Two extension springs, one on each side of a switch mechanism, hook on to a cross pin at either end. One pin design must serve both ends.

The springs' planes lie 19.5 mm either side of the middle; their wire is 2.5 mm and each pulls up to 300 N. At one end the pin is held in 5.97 mm bores in two links, whose outer faces are 13.6 mm apart, and a third link with a 6.1 mm bore turns on its middle. Just outside the links, the pin strikes the ends of 6.4 mm wide slots in two fixed plates. At the other end it is held in 5.97 mm bores in two cheeks, with outer faces 23 mm apart.

The pin goes in from one side after the links and cheeks are in place. The hooks must not wander when the springs snap over. Quantity: 2,000 a year.

Because the pin is pushed in from one side, nothing on it may stand out past the round that fits the bores. It is a plain 6 mm round, 46 mm long, with a 0.03 mm press fit in the 5.97 bores and no head or clip. The middle link turns on the same diameter, which also strikes the slots' ends.

The hooks are kept by grooves, not collars: 3 mm wide for the 2.5 mm wire, 4 mm in diameter, centred 19.5 mm either side. The ends have a 0.5 mm chamfer to start the press. Behind the leading groove the 6 mm round must enter each 5.97 bore anew, and there a square edge, 0.015 mm a side too big, would shave the bore and loosen the fit. So the inner edge of both grooves has a 0.3 mm chamfer, and either end can lead; that leaves 0.7 mm of straight wall to keep the hook.

The links' end is the harder case, as the hook pulls 12.7 mm outside their faces: 300 x 12.7 / 21.2 mm³ = 180 MPa in the 6 mm round. In the groove the lever is only 1.5 mm and the stress about 70 MPa. Drawn free-cutting steel bears that and turns quickly from bar; it is zinc-plated.

CAD program (OpenSCAD, mm):

```openscad
// Spring pin.

$fn = 96;

SPRING_PIN_D = 6;
SPRING_Z = 19.5;
TOGGLE_HOOK = 2;

// It is pressed in; at each end is a groove for a spring's hook.
// The grooves' inner edges are chamfered, as the round behind them enters the bores anew.
module spring_pin_profile() {
    r = SPRING_PIN_D / 2;
    end = SPRING_Z + 3.5;
    half = [
        [r, SPRING_Z - 1.8],
        [r - 0.3, SPRING_Z - 1.5],
        [TOGGLE_HOOK, SPRING_Z - 1.5],
        [TOGGLE_HOOK, SPRING_Z + 1.5],
        [r, SPRING_Z + 1.5],
        [r, end - 0.5],
        [r - 0.5, end],
        [0, end]
    ];
    polygon(concat(
        [for (i = [len(half) - 1 : -1 : 0]) half[i]],
        [for (p = half) [p[0], -p[1]]]
    ));
}

rotate_extrude()
    spring_pin_profile();
```
